- Purpose: bearing at the shoulder of a robot's arm, one on each side.
- Datum: the arm's centre plane and the shoulder's axis.
- The arm's foot has a 20 mm bore and side faces at 28 mm.
- The fixed cheeks have their inner faces at 30 mm. The arm must not rub on them, and may float by a few tenths.
- The pin is 15.96 mm across and does not turn.
- Motion: 87 degrees at 8 degrees a second, a few times per mission.
- Load: 1.05 kN radially on each side, and side thrust when the robot stands on a slope.
- Outdoor use in rain. Quantity: 80 a year.

Slow swinging under load suits a plain bronze bush. Over a 16 mm length on the 16 mm pin the pressure is 1,050 / (16 x 16) = 4 MPa, low for phosphor bronze. Solid bronze does not lubricate itself, so the bore and the flange's outer face are greased at assembly, and again when rain has washed them out.

The outside is 20.04 mm, a light press in the foot. Pressing closes the bore by about 0.03 mm, so it is turned to 16.03 mm and ends at 16.00, with 0.04 mm of play on the pin.

Side thrust needs a face of its own, because the foot and the cheek stand only 2 mm apart and must not rub. A 28 mm flange, 1.8 mm thick, fills that gap and leaves 0.2 mm of float. Bush and flange are turned in one piece from bar, with 0.5 mm chamfers that lead it into the foot.

The model, in FreeCAD:

```python
"""Shoulder bush, on the shoulder's axis as z: z = 0 is the foot's side face, 28 mm from the arm's centre plane, and z points outboard to the cheek."""

import FreeCAD as App
import Part
from FreeCAD import Vector

TIGHT = 0.04  # on a piece that is pressed in
CLOSE_IN = 0.03  # on the bore of a bronze bush; pressing it in takes this away again
END_PLAY = 0.2
LEAD_IN = 0.5
CHEEK_X = 40
CHEEK_T = 10
SHOULDER_PIN_D = 16
FOOT_X = 28
FOOT_BUSH_D = 20


def turned(*rows, edge=LEAD_IN):
    """Revolves (diameter, z) corners, given anticlockwise; square outside corners get a chamfer."""
    points, corners = [Vector(d / 2, 0, z) for d, z in rows], []
    for before, here, after in zip(points[-1:] + points, points, points[1:] + points[:1]):
        come, go = here - before, after - here
        shortest = min(come.Length, go.Length)
        come.normalize()
        go.normalize()
        square = come.cross(go).y < -0.999
        if edge and square and here.x > 0 and shortest > 2.8 * edge:
            corners += [here - come * edge, here + go * edge]
        else:
            corners.append(here)
    profile = Part.Face(Part.makePolygon(corners + corners[:1]))
    return profile.revolve(Vector(0, 0, 0), Vector(0, 0, 1), 360)


outside = FOOT_BUSH_D
inside = SHOULDER_PIN_D
length = 16
flange = 28
flange_t = CHEEK_X - CHEEK_T - FOOT_X - END_PLAY

inside += CLOSE_IN
bush = turned((inside, -length), (outside + TIGHT, -length), (outside + TIGHT, 0), (flange, 0), (flange, flange_t), (inside, flange_t))

result = bush
Part.show(result)
```
